- Carries one end of a slowly turning litter drum; two work side by side, so 80,000 are needed a year.
- Track above it: an acetal rim, 150 mm across, tapering 0.7° toward its outer end.
- Fixed stainless pin, 5 mm across, parallel to the drum's axis and 90 mm from it.
- Along the pin there are 10.5 mm between its 8 mm head, on the drum's side, and the support.
- Load: 95 N with a heavy cat at this end, standing still; about 45 N at 5.5 rpm.
- Litter dust and splashes; nobody will grease it.

PA6 against acetal is a pair of unlike plastics, which wears less when dry than acetal on acetal. A parallel bore bears on the pin along the 9.2 mm between its chamfers, at only 95 / (5 x 9.2) = 2.1 MPa, so no bush or ball bearing is needed.

Track and pin fix the diameter at 30 mm. The width is 10 mm, which leaves 0.5 mm of end play. The bore is 5.2 mm, whose play allows for moulding scatter and dust. Nylon swells when it is wet, but the bore of a free roller grows with it and doesn't grip the pin.

Rim, hub and a single web at the outer end are all about 2.2 to 2.5 mm thick, so the tread cools evenly and stays round. The tread lies wholly in one half of the mould and no parting line crosses it. Its 0.7° of draft widens toward the outer end and matches the track's taper, so the two touch along a line as long as the roller's axis stays parallel to the pin.

The bore keeps it so, because it has no draft: it is parallel, 5.2 mm all through. If it were drafted too, from 5.3 mm across at the drum's end to 5.1 mm at the outer end, the loaded roller would tip by up to 0.6° on its straight pin: the load would gather at the outer end of tread and bore, and a gap of about 0.1 mm would open between tread and track at the other. A polished core pin draws out of 10 mm of nylon without draft.

CAD program (build123d, mm):

```python
"""Roller, about its own axis: the drum's end lies on z = 0, and z points to the outer end, at the support."""

import math
from build123d import *

DRAFT = 0.7
ROLLER_D = 30
ROLLER_W = 10
ROLLER_PIN = 5
SLOPE = math.tan(math.radians(DRAFT))

lean = ROLLER_W * SLOPE / 2
r, bore, web = ROLLER_D / 2, ROLLER_PIN / 2 + 0.1, (ROLLER_W - 2.4, ROLLER_W)
with BuildPart() as roller:
    with BuildSketch(Plane.XZ):
        Polygon((bore + 0.4, 0), (bore + 2.2, 0), (bore + 2.4, web[0]), (r - 2.5, web[0]), (r - 2.3, 0), (r - lean, 0), (r + lean, web[1]),
                (bore + 0.4, web[1]), (bore, web[1] - 0.4), (bore, 0.4), align=None)  # the bore has no draft, so that the roller lies along its pin
    revolve(axis=Axis.Z)

result = roller.part
```
